Design the end plate that closes the back of a servo motor and carries its rear bearing. Datum: the housing's rear face, plus to the rear. Angles run anticlockwise from the right, seen from the rear.

The housing is 180 mm square with corners recessed to 88 mm radius. It has a 169 mm register 5.5 mm deep, and M8 threads on a 186 mm circle at 30° and every 90°. The bearing, 62 x 16 mm, lies from -13 to +3 and must slide; a wave spring behind it needs room to +6 and pushes with 120 N. Radial load is about 640 N. The shaft's 12 mm tail must pass through; the encoder's hub is fitted to it afterwards, behind the plate.

Behind, a cover with a 165 mm register 5.5 mm deep takes M5 screws on the same circle at 60° and every 90°. An encoder cup, 55 mm across its base with a 23.9 mm pilot, seats at +13, with two M3 screws at 20 mm radius, at 45° and 225°. A grommet for an 8 mm hole in a 5 mm wall goes at 62 mm radius, 45°. Both joints keep out hosed water. 5,000 a year.

So many seats on one plate suit a casting: A380, die-cast and then turned on both sides, with 0.6 mm left on the main faces for the cut.

The web is 5 mm thick, from +6 to +11, which gives the spring its room and the grommet its wall. The bearing sits in a boss bored to 62.024 mm, loose enough to slide. The boss wall is 4.5 mm, and eight ribs tie it to the outer spigot.

Spigots of 168.96 and 164.96 mm each carry a groove 1.15 mm deep, which squeezes a 1.5 mm O-ring by 22%. The plate is 11 mm thick round the screws, and the ears between them are cored from the front to avoid thick metal.

A raised seat, 58 mm across and 2 mm high, brings the encoder to +13. Its 24 mm bore takes the cup's pilot and lets the shaft's tail through.

CAD program (FreeCAD, mm):

```python
"""Rear shield. Z runs rearward from the motor's mounting face, so the brief's datum, the housing's rear face, lies at Z = 177."""

import FreeCAD as App
import Part
from FreeCAD import Vector
from math import atan2, cos, degrees, radians, sin, sqrt, tan

FRAME = 180
MOUNT_ANGLE = 45
TIE_R, TIE_ANGLE, TIE_SCREW = 93, 30, 8
STOCK = 0.6  # on die-cast faces that are machined
RIM_WALL = 2.8  # round cored pockets
DRAFT_OUT, DRAFT_IN, DRAFT_SHORT = 1.2, 2, 4
LEAD_IN, SLIP = 0.5, 0.04
TAP_DRILL = {3: 2.5, 4: 3.3, 5: 4.2, 8: 6.8}
CLEARANCE = {3: 3.4, 4: 4.5, 5: 5.5, 8: 9}
HOUSING_END = 177
SIDE_W = 112
RECESS_R = 88
RIB_DEPTH = 16
REGISTER_D = 169
SPIGOT_H, SPIGOT_WALL = 5, 2.8
GROOVE_W = 2
GROOVE_DEPTH = 1.15
GROOVE_FROM = 1.5
REAR_BEARING, REAR_BEARING_Z = (30, 62, 16), 164  # 6206
BOSS_WALL = 4.5
CAST_RIBS = 8
CAST_RIB_T = 4
POCKET_FROM = 17.5
POCKET_CORNER = 1.1
SHIELD_END = 188
SHIELD_WEB, SHIELD_BORE_D, SEAT_D, SEAT_H = 5, 24, 58, 2
EAR_POCKET_TO, EAR_PIN_D, EAR_PIN_ANGLE = 40, 3.5, 10.5
GROMMET_R, GROMMET_ANGLE, GROMMET_HOLE = 62, 45, 8
COVER_BORE_D = 165
EAR_ANGLE = 60
COVER_SCREW = 5
BEARING_FIT = 0.012
ENCODER_FIX_R, ENCODER_FIX_ANGLE, ENCODER_SCREW = 20, 45, 3
REAR_BOSS_Z, SHIELD_FLOOR, SEAT_Z = REAR_BEARING_Z - 2, SHIELD_END - SHIELD_WEB, SHIELD_END + SEAT_H
SPIGOT_R, COVER_SPIGOT_R = (REGISTER_D - SLIP) / 2, (COVER_BORE_D - SLIP) / 2
REAR_SEAT_R = (REAR_BEARING[1] + 2 * BEARING_FIT) / 2
ORIGIN, AXIS = Vector(0, 0, 0), Vector(0, 0, 1)


def polar(r, angle):
    return r * cos(radians(angle)), r * sin(radians(angle))


def lean(depth, draft=DRAFT_IN):
    return depth * tan(radians(draft))


def around(shape, count, start=0):
    """Copies of a shape, evenly spaced round the axis."""
    return [shape.rotated(ORIGIN, AXIS, start + i * 360 / count) for i in range(count)]


def joined(curves):
    """Closed wire through (start, middle, end) of each arc, or (point,) at a sharp corner."""
    edges = []
    for curve, following in zip(curves, curves[1:] + curves[:1]):
        if len(curve) == 3:
            edges.append(Part.Arc(*curve).toShape())
        if curve[-1].distanceToPoint(following[0]) > 1e-6:
            edges.append(Part.makeLine(curve[-1], following[0]))
    return Part.Wire(edges)


def revolved(points):
    """Half section turned round the axis, from (r, z), or (r, z, fillet) at a rounded corner."""
    corners = [Vector(p[0], 0, p[1]) for p in points]
    curves = []
    for i, p in enumerate(points):
        corner = corners[i]
        if len(p) == 2:
            curves.append((corner,))
            continue
        radius = p[2]
        before = (corners[i - 1] - corner).normalize()
        after = (corners[(i + 1) % len(corners)] - corner).normalize()
        half = before.getAngle(after) / 2
        middle = corner + (before + after).normalize() * (radius / sin(half) - radius)
        curves.append((corner + before * (radius / tan(half)), middle, corner + after * (radius / tan(half))))
    return Part.Face(joined(curves)).revolve(ORIGIN, AXIS, 360)


def spigot(r, root, way):
    """Outline of a turned spigot from its tip to its root, with lead-in and O-ring groove."""
    tip, near, far = root + way * SPIGOT_H, root + way * GROOVE_FROM, root + way * (GROOVE_FROM + GROOVE_W)
    return [(r - 2 * LEAD_IN, tip + way * 0.8), (r, tip - way * 0.8), (r, far), (r - GROOVE_DEPTH, far), (r - GROOVE_DEPTH, near), (r, near), (r, root)]


def outline(arcs, z, grow=0):
    """Outline at height z from arcs (x, y, radius, start angle, end angle) with lines between; clockwise arcs are hollow."""
    curves = []
    for x, y, r, start, end in arcs:
        r += grow if end > start else -grow
        curves.append(tuple(Vector(x, y, z) + Vector(*polar(r, angle), 0) for angle in (start, (start + end) / 2, end)))
    return joined(curves)


def body_outline():
    """The outline that housing and rear shield share: a square with its corners recessed for the mounting bolts."""
    corner, inner = 1, 1.5
    x, y = FRAME / 2 - corner, SIDE_W / 2 - corner
    v = SIDE_W / 2 + inner
    u = sqrt((RECESS_R + inner) ** 2 - v ** 2)
    angle = degrees(atan2(v, u))
    quarter = [
        (x, -y, corner, -90, 0),
        (x, y, corner, 0, 90),
        (u, v, inner, -90, angle - 180),
        (0, 0, RECESS_R, angle, 90 - angle),
        (v, u, inner, -90 - angle, -180)]
    arcs = []
    for turn, c, s in ((0, 1, 0), (90, 0, 1), (180, -1, 0), (270, 0, -1)):
        arcs += [(px * c - py * s, px * s + py * c, r, start + turn, end + turn) for px, py, r, start, end in quarter]
    return arcs


def shield_pockets(top, bottom):  # the eight ears are cored from the front, on both sides of their screws
    grow = lean(top - bottom, DRAFT_SHORT)
    r = SPIGOT_R + 2 * STOCK
    x = FRAME / 2 - RIM_WALL - STOCK - POCKET_CORNER
    low, high = POCKET_FROM + POCKET_CORNER, EAR_POCKET_TO - POCKET_CORNER
    low_x, high_x = (sqrt((r + POCKET_CORNER) ** 2 - y ** 2) for y in (low, high))
    low_angle, high_angle = degrees(atan2(low, low_x)), degrees(atan2(high, high_x))
    arcs = [
        (low_x, low, POCKET_CORNER, 180 + low_angle, 270),
        (x, low, POCKET_CORNER, 270, 360),
        (x, high, POCKET_CORNER, 0, 90),
        (high_x, high, POCKET_CORNER, 90, 180 + high_angle),
        (0, 0, r, high_angle, low_angle)]
    pocket = Part.makeLoft([outline(arcs, top), outline(arcs, bottom, grow)], True, True)
    pin = Part.makeCone(EAR_PIN_D / 2 + grow, EAR_PIN_D / 2, top - bottom, Vector(RECESS_R, 0, bottom))
    pockets = around(pocket, 4) + around(pocket.mirror(ORIGIN, Vector(0, 1, 0)), 4)
    for angle in (-EAR_PIN_ANGLE, EAR_PIN_ANGLE):
        pockets += around(pin, 4, MOUNT_ANGLE + angle)
    return pockets


def shield_casting():
    front, back, rim, tail = HOUSING_END - STOCK, SHIELD_END + STOCK, HOUSING_END - SPIGOT_H, SHIELD_END + SPIGOT_H
    seat, boss, nose, floor = REAR_SEAT_R - STOCK, REAR_SEAT_R + BOSS_WALL, REAR_BOSS_Z - STOCK, SHIELD_FLOOR - STOCK
    ring, inner, hole = SPIGOT_R - SPIGOT_WALL, COVER_SPIGOT_R - SPIGOT_WALL, SHIELD_BORE_D / 2 - STOCK
    body = body_outline()
    casting = Part.makeLoft([outline(body, front), outline(body, back, -lean(back - front, DRAFT_OUT))], True, True)
    casting = casting.cut(Part.makeCylinder(SPIGOT_R - 1, tail))
    casting = casting.fuse(revolved([
        (seat, nose), (boss, nose), (boss + lean(SHIELD_FLOOR - nose), SHIELD_FLOOR, 2), (ring - lean(SHIELD_FLOOR - rim), SHIELD_FLOOR, 1),
        (ring, rim), (SPIGOT_R + STOCK / 2, rim), (SPIGOT_R + STOCK, front), (SPIGOT_R + STOCK, back), (COVER_SPIGOT_R + STOCK, back),
        (COVER_SPIGOT_R + STOCK / 2, tail), (inner, tail), (inner - lean(SPIGOT_H, DRAFT_SHORT), SHIELD_END, 1.5),
        (SEAT_D / 2 + 1, SHIELD_END, 1), (SEAT_D / 2, SEAT_Z + STOCK), (hole, SEAT_Z + STOCK),
        (hole - lean(SEAT_Z - floor, DRAFT_SHORT), floor), (seat - lean(floor - nose), floor)])).removeSplitter()
    # Ribs between bearing boss and spigot
    ends = []
    for z, grow in ((rim + 2, 0), (SHIELD_FLOOR, lean(SHIELD_FLOOR - rim - 2))):
        x1, x2, y = boss - 1.5 - grow, ring + 1.5 + grow, (CAST_RIB_T - 1) / 2 + grow
        ends.append(Part.makePolygon([Vector(x1, -y, z), Vector(x2, -y, z), Vector(x2, y, z), Vector(x1, y, z), Vector(x1, -y, z)]))
    rib = Part.makeLoft(ends, True, True)
    casting = casting.multiFuse(around(rib, CAST_RIBS, 180 / CAST_RIBS)).removeSplitter()
    # Cored ears and holes
    cores = shield_pockets(SHIELD_FLOOR, front)
    for angle, d in ((TIE_ANGLE, CLEARANCE[TIE_SCREW]), (EAR_ANGLE, TAP_DRILL[COVER_SCREW])):
        r = (d - STOCK / 2) / 2
        cores += around(Part.makeCone(r - lean(back - front), r, back - front, Vector(TIE_R, 0, front)), 4, angle)
    return casting.cut(cores)


far, hole, nose, tail = FRAME, SHIELD_BORE_D / 2, REAR_BOSS_Z - 2, SHIELD_END + 2 * SPIGOT_H
shield = shield_casting()
# Front face, spigot, bearing seat and encoder pilot
shield = shield.cut(revolved([
    (0, tail), (hole, tail), (hole, SHIELD_FLOOR), (REAR_SEAT_R, SHIELD_FLOOR), (REAR_SEAT_R, REAR_BOSS_Z + LEAD_IN),
    (REAR_SEAT_R + LEAD_IN, REAR_BOSS_Z), (SPIGOT_R - 2 * LEAD_IN, REAR_BOSS_Z), *spigot(SPIGOT_R, HOUSING_END, -1),
    (far, HOUSING_END), (far, nose), (0, nose)]))
# Rear face, the cover's spigot and the encoder's seat
shield = shield.cut(revolved([
    (hole - 1, SEAT_Z - LEAD_IN - 1), (hole + LEAD_IN, SEAT_Z), (SEAT_D, SEAT_Z), (SEAT_D, tail - 1), (COVER_SPIGOT_R - 2 * LEAD_IN, tail - 1),
    *spigot(COVER_SPIGOT_R, SHIELD_END, 1), (far, SHIELD_END), (far, tail), (hole - 1, tail)]))
holes = []
for r, count, angle, d in (
        (TIE_R, 4, TIE_ANGLE, CLEARANCE[TIE_SCREW]),
        (TIE_R, 4, EAR_ANGLE, COVER_SCREW),
        (ENCODER_FIX_R, 2, ENCODER_FIX_ANGLE, ENCODER_SCREW),
        (GROMMET_R, 1, GROMMET_ANGLE, GROMMET_HOLE)):
    holes += around(Part.makeCylinder(d / 2, 2 * RIB_DEPTH, Vector(r, 0, SHIELD_END - RIB_DEPTH)), count, angle)

result = shield.cut(holes).removeSplitter()
Part.show(result)
```
